A swing-out centrifuge needs holders for 250 mL bottles that a gripper can lift off and put back, 80 a year. Each hangs between fork arms 86 mm apart on two fixed 12 mm pins, whose inner ends are 73 mm apart, and at full speed the loaded holder pulls on them with 8.3 kN. Heights count from the pins' axis. The bottle stands in a plastic adapter 61.6 mm across with an 8 mm bevel at its foot, which ends 98.5 mm below. The gripper's two pads, 22 mm high, close along the pins' axis until their faces are 71 mm apart; each has an upright 90° groove, 6.5 mm deep to its sharp corner but rounded there to 3 mm, which leaves 5.3 mm, and their tops arrive 41 mm below. The holder may rise 15 mm to come free and must not hang by friction. It swings out over vent collars that stand up to 108 mm below, so nothing may come lower than 107 mm, at rest or swinging. It is often disinfected.

To come free within 15 mm, the holder hangs in slots that are open below. The ears end 7 mm under the pins' axis, so a rise of 13 mm clears the pins. The slots are 12.2 mm wide and flare at the mouth, to find the pins again.

Each pin carries 4.15 kN on 5.5 mm of its length: 4,150 / (12 × 5.5) = 63 MPa. The 6 mm of metal over the slot shear at 4,150 / (2 × 6 × 6.5) = 53 MPa. 7075 bears both with a wide margin, and is light. Hard anodising guards the slots against wear.

The cup is 70 mm outside and 62 inside, with a 2.5 mm floor that ends at 101 mm. Its foot is bevelled to 54 mm across, so that it swings no lower than √(101² + 27²) = 104.5 mm. Two V ribs fit the pads' grooves, so that closing centres and turns the bucket true. Above them, ledges with their underside at 40 mm rest on the pads and carry the weight.

It is turned and bored from bar; ears, ribs and slots are then milled.

CAD program (FreeCAD, mm):

```python
"""Bucket. Hangs on two pins along y, in slots that are open below."""

from math import sqrt
import FreeCAD as App
import Part
from FreeCAD import Vector

SIDES = (-1, 1)
PIVOT_D = 12
BUCKET_D, BUCKET_BORE, BUCKET_Z, BUCKET_FLOOR, BUCKET_BEVEL = 70, 62, (-101, 12), 2.5, 8  # heights from the pivot
HOOK_W = 30
HOOK_X = (35.5, 42)
HOOK_Z = -7
HOOK_SLOT = PIVOT_D + 0.2
HOOK_FLARE = 3
LEDGE_Z, VEE_Y, VEE_TIP, VEE_ROOT = (-40, -36), 42, 4, 8.5  # two ledges rest on the finger pads, and the V ribs under them centre and clock the bucket


def rod(d, z0, z1):
    return Part.makeCylinder(d / 2, z1 - z0, Vector(0, 0, z0))


def turned(profile):
    """A profile of (radius, z) revolved about z."""
    points = [Vector(r, 0, z) for r, z in profile]
    face = Part.Face(Part.makePolygon(points + points[:1]))
    return face.revolve(Vector(0, 0, 0), Vector(0, 0, 1), 360)


def flip(v):
    return Vector(-v.x, v.y, v.z)


def lobed(arcs, z0, z1):
    """The round bucket with a lobe at +y and at -y. The arcs (start, end, centre) run over the +y lobe from right to left, with straight lines between them."""
    edges = []
    last = None
    for start, end, centre in arcs:
        if last is not None:
            edges.append(Part.LineSegment(last, start).toShape())
        out = ((start + end) * 0.5 - centre).normalize()
        middle = centre + out * (start - centre).Length
        edges.append(Part.Arc(start, middle, end).toShape())
        last = end
    edges.append(Part.Arc(last, Vector(-BUCKET_D / 2, 0, 0), Vector(last.x, -last.y, 0)).toShape())
    edges += [e.rotated(Vector(0, 0, 0), Vector(0, 0, 1), 180) for e in edges]
    face = Part.Face(Part.Wire(edges))
    face.translate(Vector(0, 0, z0))
    return face.extrude(Vector(0, 0, z1 - z0))


BUCKET_SEAT = BUCKET_Z[0] + BUCKET_FLOOR
BUCKET_OUTSIDE = [(BUCKET_D / 2 - BUCKET_BEVEL, BUCKET_Z[0]), (VEE_Y, BUCKET_Z[0] + BUCKET_BEVEL + VEE_Y - BUCKET_D / 2)]
BUCKET_INSIDE = [(BUCKET_BORE / 2 + 1, BUCKET_Z[1]), (BUCKET_BORE / 2, BUCKET_Z[1] - 1), (BUCKET_BORE / 2, BUCKET_SEAT + BUCKET_BEVEL), (BUCKET_BORE / 2 - BUCKET_BEVEL, BUCKET_SEAT)]


def bucket_ribs(low, high):
    # the root fillet touches the round wall and the 45 degree flank
    reach = BUCKET_D / 2 + VEE_ROOT
    mean = (VEE_Y + VEE_ROOT * sqrt(2)) / 2
    offset = sqrt(reach ** 2 / 2 - mean ** 2)
    root = Vector(mean - offset, mean + offset, 0)
    wall = root * (BUCKET_D / 2 / reach)
    flank = root - Vector(1, 1, 0) * (VEE_ROOT / sqrt(2))
    tip = Vector(0, VEE_Y - VEE_TIP * sqrt(2), 0)
    shoulder = tip + Vector(1, 1, 0) * (VEE_TIP / sqrt(2))
    return lobed([
        (wall, flank, root),
        (shoulder, flip(shoulder), tip),
        (flip(flank), flip(wall), flip(root)),
    ], low, high)


def bucket_ears(low, high, root_r):
    reach = BUCKET_D / 2 + root_r
    x = HOOK_W / 2 + root_r
    root = Vector(x, sqrt(reach ** 2 - x ** 2), 0)
    wall = root * (BUCKET_D / 2 / reach)
    flank = Vector(HOOK_W / 2, root.y, 0)
    corner = Vector(HOOK_W / 2 - 3, HOOK_X[1] - 3, 0)
    side = corner + Vector(3, 0, 0)
    end = corner + Vector(0, 3, 0)
    return lobed([
        (wall, flank, root),
        (side, end, corner),
        (flip(end), flip(side), flip(corner)),
        (flip(flank), flip(wall), flip(root)),
    ], low, high)


p = bucket_ribs(BUCKET_Z[0], LEDGE_Z[0])
p = p.cut(turned([*BUCKET_OUTSIDE, (VEE_Y, BUCKET_Z[0])]))
p = p.fuse(bucket_ears(*LEDGE_Z, VEE_ROOT)).removeSplitter()
p = p.fuse(rod(BUCKET_D, LEDGE_Z[1], HOOK_Z)).removeSplitter()
p = p.fuse(bucket_ears(HOOK_Z, BUCKET_Z[1], 6)).removeSplitter()
p = p.cut(turned([(0, BUCKET_Z[1]), *BUCKET_INSIDE, (0, BUCKET_SEAT)]))

crown, half = (PIVOT_D - HOOK_SLOT) / 2, HOOK_SLOT / 2
for s in SIDES:
    y = s * HOOK_X[0]
    points = [
        Vector(-half, y, crown),
        Vector(-half, y, HOOK_Z + HOOK_FLARE),
        Vector(-half - HOOK_FLARE, y, HOOK_Z),
        Vector(half + HOOK_FLARE, y, HOOK_Z),
        Vector(half, y, HOOK_Z + HOOK_FLARE),
        Vector(half, y, crown),
    ]
    top = Part.Arc(points[-1], Vector(0, y, crown + half), points[0]).toShape()
    slot = Part.Face(Part.Wire(Part.makePolygon(points).Edges + [top]))
    p = p.cut(slot.extrude(Vector(0, s * (HOOK_X[1] - HOOK_X[0]), 0)))

result = p.removeSplitter()
Part.show(result)
```
